Needed: the rear wall of a vacuum oven's chamber, 400 a year. It closes a square stainless shell and carries every connection into the vacuum.

- The shell's end is 300 mm square inside and 312 mm outside, with corner radii of 12 and 18 mm. The joint must be vacuum-tight, with no crevice open to the vacuum.
- Full vacuum inside, 0.101 MPa outside, at up to 220 °C.
- Positions from the chamber's axis, x to the right seen from the front, z up, in mm:
  - port tube, 28 mm outside, at (60, 71)
  - probe boss, 22 mm spigot, at (0, −127)
  - pump union, 14 mm, at (−127, 131)
  - vent union, 10 mm, at (−87, 91)
  - gauge union, 10 mm, at (−107, 51)
- All five are stainless and need vacuum-tight joints.
- Leave plain surface outside for an earth stud at (−77, −94) and insulation pins at (±100, −29).

The wall is a flat plate held at its edges, with 0.101 × 300² ≈ 9.1 kN of atmosphere on it. It is laser-cut from 6 mm 304, which welds to the shell and needs no coating in the vacuum.

Holes aside, the highest stress is at the middle of each edge: 0.31 × 0.101 × 306² / 6² ≈ 81 MPa, where hot 304 yields at about 125 MPa. A 5 mm plate would see 117 MPa and leave almost nothing for the holes. A 4 mm plate would yield.

The plate is 306 mm square with 15 mm corners, so its edge follows the middle of the shell's wall. It overlaps the inner face by 3 mm all round, which closes the inside corner for the vacuum weld. The 3 mm step left outside takes stitch welds.

Each hole is 0.36 mm larger than its spigot. The fitting drops in without force, and the gap is small enough to weld across. A flat plate also leaves the stud and pins a plain surface to be welded on.

CAD program (CadQuery, mm):

```python
"""Liner back, centred on the chamber's axis. The brief's z is y here; the outside face lies at z = 0, the vacuum side at z = 6."""

import cadquery as cq

THICK = 2
WIDTH = 394
CX, CZ = WIDTH / 2, 229
BORE = 300
WALL = 6
WALL_R = 12
SHORT = 28
SHELF_UNDER = CZ - BORE / 2 + SHORT - THICK
PROBE_D = 6
PORT = (CX + 60, 300)
PROBE = (CX, SHELF_UNDER - PROBE_D / 2)
KF_TUBE = 28
G14 = 13.16
BOSS = (G14, 22, 26, 10)
UNION_WALL = 2
PANEL_Y = 50
PANEL_X = -58
VENT = (-84, 375)
VACUUM = (-38, 375)
GAUGE = (PANEL_X, 322)
GAUGE_END = -66
LARGE = 10
SMALL = 6
SOCKET = 13
VALVE_END = 50
VACUUM_LINE = (LARGE, VACUUM, (70, 360), PANEL_Y + VALVE_END - SOCKET)  # tube, at the panel, at the liner, front end
VENT_LINE = (SMALL, VENT, (110, 320), PANEL_Y + VALVE_END - SOCKET)
GAUGE_LINE = (SMALL, GAUGE, (90, 280), PANEL_Y - GAUGE_END - SOCKET)
LINES = (VACUUM_LINE, VENT_LINE, GAUGE_LINE)

back = (
    cq.Workplane("XY")
    .box(BORE + WALL, BORE + WALL, WALL, centered=(True, True, False))
    .edges("|Z")
    .fillet(WALL_R + WALL / 2)
)
for (x, z), d in ((PORT, KF_TUBE), (PROBE, BOSS[1]), *[(line[2], line[0] + 2 * UNION_WALL) for line in LINES]):
    back = (
        back.faces(">Z")
        .workplane(origin=(0, 0, 0))
        .pushPoints([(x - CX, z - CZ)])
        .hole(d + 2 * 0.18)
    )

result = back
```
